A fighting robot's hand is a flat striker on the end of its forearm. The forearm ends in a square-cut bar, 16 mm wide and 6.4 mm thick, with two M2 threads in the middle of its inner face, 6 and 18 mm from the end. The hand must reach at least 25 mm beyond the bar, and its sides must keep it from twisting on the bar. It meets a 10 N blow across its flat, 23 mm beyond the bar's end, from either side, and it often hits the floor of an indoor ring. Each robot has two, one robot is built a year, and the same shape should fit both arms.

To stop the twist, the bar lies in a pocket 16.2 mm wide, with 0.1 mm of play on each side. The pocket runs 2.4 mm past the bar's end, so that the cutter's corner radius does not hold the square end off.

I mill the hand from 6 mm ABS. Under the bar 2 mm of floor remains, with countersunk holes for two M2 screws whose heads stay out of the way. Beyond the pocket the blade is solid. There the blow has a lever of 20.6 mm: 206 N mm on a 26.5 x 6 mm section is 1.3 MPa. The weakest place is at the lower screw, where the pocket leaves only the drilled floor and two sides, 4.8 mm wide and 4 mm high, with a section modulus of about 69 mm3. An inward blow has a lever of 29 mm there: 290 N mm is 4.2 MPa, about a tenth of what ABS bears.

An inward blow tries to lift the hand off the bar. The floor then bears near its upper edge, 25 mm above the bar's end, and the lower screw holds at most 10 x 48 / 19 = 25 N.

The blade is 53 mm long, widens from 24 to 28 mm, and ends in 11 mm corners. It reaches 28 mm past the bar. It is symmetrical, so it fits either arm.

The model, in CadQuery:

```python
"""Paddle, drawn in its place on the left forearm: the origin is on the elbow's axis, z runs up the forearm and x outward.
The bar's end lies at z = -109, and its inner face at x = 5.4."""

import math
import cadquery as cq

PLATE = 6
RIB = 16
SNUG = 0.1
BREAK = 0.5
CORNER = 2.4
CLEARANCE = {1.6: 1.8, 2: 2.4, 3: 3.4}
BAR_IN = 5.4
BAR_END = -109
PADDLE_TOP, PADDLE_TIP, PADDLE_FLOOR = -84, -137, 2


def touch(wheel, way):
    """The point where a line that runs this way touches the wheel (y, z, r)."""
    return wheel[0] + wheel[2] * math.sin(way), wheel[1] - wheel[2] * math.cos(way)


PADDLE_SCREWS = [(z, 0) for z in (-91, -103)]

# The outline runs round two small wheels at the top and two large ones at the tip.
top = (10, PADDLE_TOP - 2, 2)
tip = (3, PADDLE_TIP + 11, 11)
way = math.atan2(top[1] - tip[1], top[0] - tip[0]) + math.asin((tip[2] - top[2]) / math.dist(tip[:2], top[:2]))
y_top, z_top = touch(top, way)
y_tip, z_tip = touch(tip, way)

paddle = (
    cq.Workplane("YZ", origin=(BAR_IN - PADDLE_FLOOR, 0, 0))
    .moveTo(-top[0], PADDLE_TOP)
    .lineTo(top[0], PADDLE_TOP)
    .tangentArcPoint((y_top, z_top), relative=False)
    .lineTo(y_tip, z_tip)
    .tangentArcPoint((tip[0], PADDLE_TIP), relative=False)
    .lineTo(-tip[0], PADDLE_TIP)
    .tangentArcPoint((-y_tip, z_tip), relative=False)
    .lineTo(-y_top, z_top)
    .tangentArcPoint((-top[0], PADDLE_TOP), relative=False)
    .close()
    .extrude(PLATE)
    .faces("<X or >X")
    .edges()
    .chamfer(BREAK)
)

pocket = (
    cq.Workplane("YZ", origin=(BAR_IN, 0, BAR_END - CORNER + 20))
    .rect(RIB + 2 * SNUG, 40)
    .extrude(PLATE)
    .edges("|X")
    .fillet(CORNER)
)
paddle = paddle.cut(pocket)

# Seats for ISO 10642 heads, 2.24 d across
paddle = (
    paddle.copyWorkplane(cq.Workplane("ZY", origin=(BAR_IN - PADDLE_FLOOR, 0, 0)))
    .pushPoints(PADDLE_SCREWS)
    .cskHole(CLEARANCE[2], 2.24 * 2, 90, depth=PADDLE_FLOOR)
)

result = paddle
```
